What I need is the metal blade that cuts through a wire's insulation and grips the copper, with no stripping. It takes solid copper from 0.40 to 0.64 mm, punched in at about 100 N, and is soldered to a board. Wires get replaced now and then. Volume is 9.6 million a year.

Heights are from the board's top. The blade drops from above into a plastic block, 18 high, whose floor is 2 thick with a slot of 1.4 x 0.37 through it. Above the floor, two grooves guide the blade's outer edges; they are 4.2 apart at their ends and 0.5 wide. The wire crosses at 45 degrees to the blade and rests at height 12. The board is 1.6 thick with a 1.1 hole.

A fork with a narrow slit does the cutting and the gripping in one flat stamping. I use 0.4 mm phosphor bronze, tinned for soldering and for the joint with copper.

The slit is 0.32 mm wide, 0.08 mm less than the thinnest wire and half the thickest, so every wire spreads the arms. To give enough, they are long: 8 mm from the round eye at the slit's root to the wire, and 1.74 mm wide each. Because the wire crosses at 45 degrees, they twist as well as bend. A mouth 2 mm wide and 1.5 mm deep leads the wire in.

The fork is 3.8 mm wide, with 0.2 mm of play at each end of its grooves. Its shoulders rest on the block's floor. Below them, 1.5 mm barbs bite into the 1.4 mm slot, and a tapered tail 0.8 mm wide passes through the board to be soldered.

CAD program (CadQuery, mm):

```python
"""Terminal blade."""

import cadquery as cq

TAIL_L = 3
BLOCK_FLOOR = 2
BLADE_T, BLADE_W, BLADE_Z, STEM_W, TAIL_W = 0.4, 3.8, 16, 1.2, 0.8
TOOTH_W, TOOTH_Z = 1.5, 1.2  # barbs on the stem
SLIT_W, SLIT_Z, EYE_D, MOUTH_W, MOUTH_H = 0.32, 4, 0.6, 2, 1.5


def both_sides(half):
    """A symmetric outline, from the corners of its right half going up."""
    return half + [(-u, v) for u, v in reversed(half)]


def blade_edge():
    """The blade's right half, from the tail's tip over the arm and down the slit."""
    return [(TAIL_W / 4, -TAIL_L), (TAIL_W / 2, TAIL_W - TAIL_L), (TAIL_W / 2, 0), (TOOTH_W / 2, TOOTH_Z),
            (STEM_W / 2, TOOTH_Z), (STEM_W / 2, BLOCK_FLOOR), (BLADE_W / 2, BLOCK_FLOOR), (BLADE_W / 2, BLADE_Z), (MOUTH_W / 2, BLADE_Z),
            (SLIT_W / 2, BLADE_Z - MOUTH_H), (SLIT_W / 2, SLIT_Z)]


eye = cq.Workplane("XZ").moveTo(0, SLIT_Z).circle(EYE_D / 2).extrude(BLADE_T, both=True)

blade = (
    cq.Workplane("XZ")
    .polyline(both_sides(blade_edge()))
    .close()
    .extrude(BLADE_T / 2, both=True)
    .cut(eye)
)

result = blade
```
